- A drive wheel leaves its vehicle through an opening that cuts the lower edge of the side wall. This part bridges the gap and restores the wall's strength.
- Datum: the opening's centre line and the floor. The wall is 5 mm steel, its lower edge at 35; the opening reaches 106 to each side.
- A 2 mm cover plate, 211 wide, fills the opening flush with the wall's outer face and comes away with this part.
- Load: up to 6 kN lengthwise, pressing the gap shut; no slip allowed.
- Removed only with the vehicle unladen, by hand tools.
- Room on the wall's outside: heights 30 to 75, up to 140 each side; an antenna begins at 142.
- Wet floors, road dirt.
- Yearly need: 300.

The force runs along the wall, so a straight flat bar is enough: S355, laser-cut, 276 x 35 x 6 mm. It lies on the wall's outside and is welded to the cover plate, so both come off together.

A joint that relied on friction could slip and let the gap close. I use two 10 mm fitted shoulders instead, 246 mm apart. At 6 kN each shoulder sees 6,000 / 78.5 = 76 MPa in shear, and the bar beside a hole 6,000 / (25 x 6) = 40 MPa. Lying 5.5 mm off the wall's middle adds at most 6,000 x 5.5 / 150 = 220 MPa of bending, which S355 bears.

Two separately drilled pairs of holes wouldn't line up closely enough for that fit. The holes are therefore reamed through bar and wall together, after welding, and each bar stays with its side. A 0.5 mm lead-in on the outside helps the shoulders in.

The part in build123d (millimetres):

```python
"""Hatch bar, drawn lying flat: y is the height above the floor, and z = 0 the wall's outer face. Its screws carry by their shoulders, not by friction. Its holes are reamed together with the side wall's, so each hatch keeps to its side."""

from build123d import *

WALL_LOW = 35
HATCH_BAR, HATCH_BAR_T = (276, 35), 6  # it is the wall's lower chord across that opening, and the load presses it end to end
HATCH_SCREWS = [(i * 123, WALL_LOW + HATCH_BAR[1] / 2) for i in (1, -1)]
FITTED = (10, 10)
FITTED_LEAD_IN = 0.5


def level(z):
    return Plane.XY.offset(z)


def on(plane, points):
    """Places on a plane, with z along its normal."""
    return [plane.location * Pos(*point) for point in points]


with BuildPart() as bar:
    with BuildSketch():
        with Locations((0, WALL_LOW)):
            RectangleRounded(*HATCH_BAR, 4, align=(Align.CENTER, Align.MIN))
    extrude(amount=HATCH_BAR_T)
    with Locations(*on(level(HATCH_BAR_T), HATCH_SCREWS)):
        CounterSinkHole(FITTED[0] / 2, FITTED[0] / 2 + FITTED_LEAD_IN, HATCH_BAR_T, counter_sink_angle=90)

result = bar.part
```
